Needed: the foot on which a pool cleaner's body stands, and round which its sweeping disc turns. Heights are from the pool floor.

- Above: the body's rigid round base, radius 57.2 mm, underside at 39.4 mm. Four tabs at 90 degrees, 28 mm wide and 3 mm thick, reach out to 63.2 mm. The foot holds on to them, yet comes off by hand.
- Around: a soft disc with a bore of 126 mm and an edge 3.8 mm thick, underside at 10.4 mm. It must turn freely and be replaceable. Its raised hub starts at 67.5 mm radius.
- Inside: a suction tube, 30 mm outside with a 26 mm bore, 12 mm ahead of the axis, ends 14 mm above the floor.
- Dirt up to 8 mm enters at floor level. If leaves block that way, the pump must still draw water.
- Load: 50 N pressed down, plus 13 N of weight.
- It must not mark vinyl, in chlorinated water.
- 50,000 a year.

Both joints work by stretching, so the foot is one TPU moulding of 85 Shore A, which is also kind to vinyl. A lip 5 mm thick at its edge is worked over one tab after another and grips each 6 mm deep.

The disc runs in a groove 4.8 mm high at 62.5 mm radius. The sole below it stands out to 69 mm, enough to hold the disc's 63 mm edge and little enough to stretch it over. The rib above stops at 66.5 mm, 1 mm short of the hub.

Eight notches, 20 mm wide at the floor and 10.6 mm high, let dirt under the sole. Two slots through the rear wall add about 520 mm², nearly as much as a 26 mm bore, in case the notches clog.

A channel 7 mm deep cores out the thick sole and leaves two treads. Four slides form waist, groove, slots and the blind side recesses; the soft lip strips off its core.

The part in build123d (millimetres):

```python
"""Foot."""

import functools
from build123d import *

DRAFT = 1
FLANGE_R = 57.2
RIM_Z, TAB_R, TAB_W, TAB_T, TAB_LEAD = 39.4, 63.2, 28, 3, (2, 0.8)  # the flange steps down to a rim, whose four tabs lie 6 mm deep under the foot's lip
FOOT_R, FOOT_TOP, WAIST_R, FOOT_BORE_R = 74, 47, 62.5, 56
SOLE_R, GROOVE_Z, FOOT_RIB_R = 69, (10.2, 15), 66.5
SIDE_RECESS, LONG_SLOT, SHORT_SLOT = (62, 12, 25), (66, 7, 28.2), (22, 4.2, 20.2)  # width, height, centre above the floor
RECESS_R, RECESS_WALL = 52, 2.6
TREAD_R, CHANNEL_R, CHANNEL_W, CHANNEL_DEPTH = 66.5, 61.5, 3.6, 7  # a channel cores out the sole, and leaves two treads
SOLE_NOTCHES, SOLE_NOTCH = 8, (20, 10.6)  # their number; their width at the floor, and height


def turned(*corners):
    """A solid of revolution about Z from its corners: (radius, z) or (radius, z, rounding)."""
    with BuildPart() as part:
        with BuildSketch(Plane.XZ) as profile:
            Polygon(*(c[:2] for c in corners), align=None)
            for r, z, rounding in (c for c in corners if len(c) == 3):
                fillet(profile.vertices().sort_by_distance((r, z, 0))[0], rounding)
        revolve(axis=Axis.Z)
    return part.part


def rim_plan(play=0.0):
    """The outline of the base flange's rim with its tabs, as a prism."""
    with BuildPart() as plan:
        with BuildSketch(Plane.XY.offset(RIM_Z)):
            Rectangle(2 * FOOT_R, TAB_W + 2 * play)
            Rectangle(TAB_W + 2 * play, 2 * FOOT_R)
            Circle(TAB_R + play, mode=Mode.INTERSECT)
            Circle(FLANGE_R + play)
        extrude(amount=12)
    return plan.part


def tab_outline(play=0.0):
    """The corners of a tab's section, from its underside round its lead-in to its root; or those of its pocket."""
    (run, rise), top = TAB_LEAD, RIM_Z + TAB_T + play / 2
    return (TAB_R + play - run, RIM_Z), (TAB_R + play + run, RIM_Z + 2 * rise), (TAB_R + play + run, top - 0.25), (FLANGE_R, top)


def foot_bore():
    return turned((0, -1), (FOOT_BORE_R + 0.5, -1), (FOOT_BORE_R, SIDE_RECESS[2]), (FOOT_BORE_R + 0.2, RIM_Z + 0.1), (0, RIM_Z + 0.1))


def sole_channel():
    half = CHANNEL_W / 2
    return turned((CHANNEL_R - half, 0), (CHANNEL_R + half, 0), (CHANNEL_R + half - 0.15, CHANNEL_DEPTH), (CHANNEL_R - half + 0.15, CHANNEL_DEPTH))


def sole_notches(play=0.0):
    """They let water and dirt in under the sole."""
    with BuildPart() as notches:
        with BuildSketch():
            with PolarLocations(WAIST_R + 2, SOLE_NOTCHES):
                Rectangle(30, SOLE_NOTCH[0] + 2 * play)
        extrude(amount=SOLE_NOTCH[1] + play, taper=8)
    return notches.part


@functools.cache
def make_foot():
    (low, high), (width, height, z), under = GROOVE_Z, SIDE_RECESS, FOOT_TOP - 9
    ring = turned((0, 0), (TREAD_R, 0, 1.2), (SOLE_R, low - 2.5), (SOLE_R, low - 0.5, 1), (WAIST_R, low), (WAIST_R, high), (FOOT_RIB_R, high + 0.3), (FOOT_RIB_R, high + 2.2, 0.8), (WAIST_R, high + 2.6),
                  (WAIST_R, under - 4, 1.5), (WAIST_R + 6, under), (FOOT_R, under + 0.2, 2), (FOOT_R, under + 4.9, 2.5), (FLANGE_R + 0.25, FOOT_TOP + 0.4, 1.2), (FLANGE_R + 0.1, RIM_Z), (0, RIM_Z))
    # its lip, 3.5 mm thick at its root and 5 at its edge, is worked over one tab after the other
    pockets = turned((0, RIM_Z), *tab_outline(0.1), (0, RIM_Z + TAB_T + 0.05)) & rim_plan(0.1)
    reach, inner = height / 2 + RECESS_WALL, RECESS_R - RECESS_WALL
    with BuildPart() as bulges:  # the wall steps in behind each side recess
        add(turned((inner + 0.3, z - reach), (WAIST_R - 2, z - reach), (WAIST_R - 2, z + reach), (inner + 0.3, z + reach), (inner, z)))
        with BuildSketch(Plane.XY.offset(z)):
            Rectangle(2 * FOOT_R, width + 2 * RECESS_WALL)
        extrude(amount=reach + 1, both=True, taper=DRAFT, mode=Mode.INTERSECT)
    with BuildPart() as recesses:
        with BuildSketch(Plane.YZ.offset(38)):
            with Locations((0, z)):
                RectangleRounded(width - 0.8, height - 0.8, 1.5)
        extrude(amount=26, taper=-DRAFT)
        Cylinder(RECESS_R, 100, mode=Mode.SUBTRACT)
        mirror(about=Plane.YZ)
    with BuildPart() as foot:
        add(ring)
        add([foot_bore(), pockets, sole_channel()], mode=Mode.SUBTRACT)
        add(bulges.part)
        add(recesses.part, mode=Mode.SUBTRACT)
        for (length, gap, centre), rounding in ((LONG_SLOT, 3), (SHORT_SLOT, 0.8)):
            with BuildSketch(Plane.XZ.offset(44)):
                with Locations((0, centre)):
                    RectangleRounded(length, gap - 0.6, rounding)
            extrude(amount=20, taper=-DRAFT, mode=Mode.SUBTRACT)
        add(sole_notches(), mode=Mode.SUBTRACT)
    return foot.part


result = make_foot()
```
